On top of the robot's outer arm the tool shaft dips down through the cover, with belts running close by. Make a lining for that hole so that fingers and dropped tools don't get to them.

Heights are from the cover's deck, downward negative, about the shaft's axis. A collar 36 across on the shaft travels down to a urethane washer, 33 across, whose top is at -114. The head of the collar's clamp screw stands out of its side, to 19.5 from the axis. The washer lies on a nut 40 across, top at -117, that turns at up to 5,000 rpm. The deck has a hole of 46.3 with a seat 49.3 across and 1.2 deep. A panel with a hole of 42 is screwed down over it. Two pillars stand near by, their closest edges 38 from the axis.

There is no load but a touch of the collar. 500 a year, indoors.

A plain tube with a flange does it. The panel clamps the flange in the deck's seat, so the part needs no screws: 49 across and 1.2 thick, flush with the deck.

The bore is 42, like the panel's hole, and leaves 3 mm round the moving collar and 1.5 mm at the head of its clamp screw. Outside it is 46, which slips through the deck with 0.3 of play and makes a wall of 2. It reaches down to -115: 2 mm above the spinning nut, and past the top of the urethane washer, so a finger finds no way to the side.

I choose acetal because it neither scores the collar nor rattles if they touch. It is turned and bored from tube; for 500 a year of so simple a shape, 115 long, a mould isn't worth its price.

The part in build123d (millimetres):

```python
"""Quill guard. The well that the upper collar sinks into; it keeps fingers and dropped parts from the belts.

z counts from the floor that the robot stands on: the cover's deck is at z = 421.
"""

from build123d import *

STROKE = 200
OVERTRAVEL = 2
PLATE_T = 2
LEAD_IN = 0.5
QUILL_END = 151
QUILL_L = 368
COLLAR_H = 10
STOP_T = 3
SCREW_NUT_TOP = QUILL_END + QUILL_L - COLLAR_H - STROKE - OVERTRAVEL - STOP_T
TURRET_TOP = 423
COLLAR_WAY = 42
GUARD_D, GUARD_FLANGE_D, GUARD_FLANGE_T, GUARD_GAP = 46, 49, 1.2, 2
DECK_FACE = TURRET_TOP - PLATE_T


def half_section(points):
    with BuildSketch(Plane.XZ) as section:
        Polygon(*points, align=None)
    return section.sketch


def turn(points, mode=Mode.ADD):
    """Revolves the half section (r, z) about z."""
    revolve(half_section(points), Axis.Z, mode=mode)


def guard_profile():
    c, bore, r, rim, low, flange = LEAD_IN, COLLAR_WAY / 2, GUARD_D / 2, GUARD_FLANGE_D / 2, SCREW_NUT_TOP + GUARD_GAP, DECK_FACE - GUARD_FLANGE_T
    return [(bore, low), (r - c, low), (r, low + c), (r, flange), (rim, flange), (rim, DECK_FACE), (bore, DECK_FACE)]


with BuildPart() as guard:
    turn(guard_profile())

result = guard.part
```
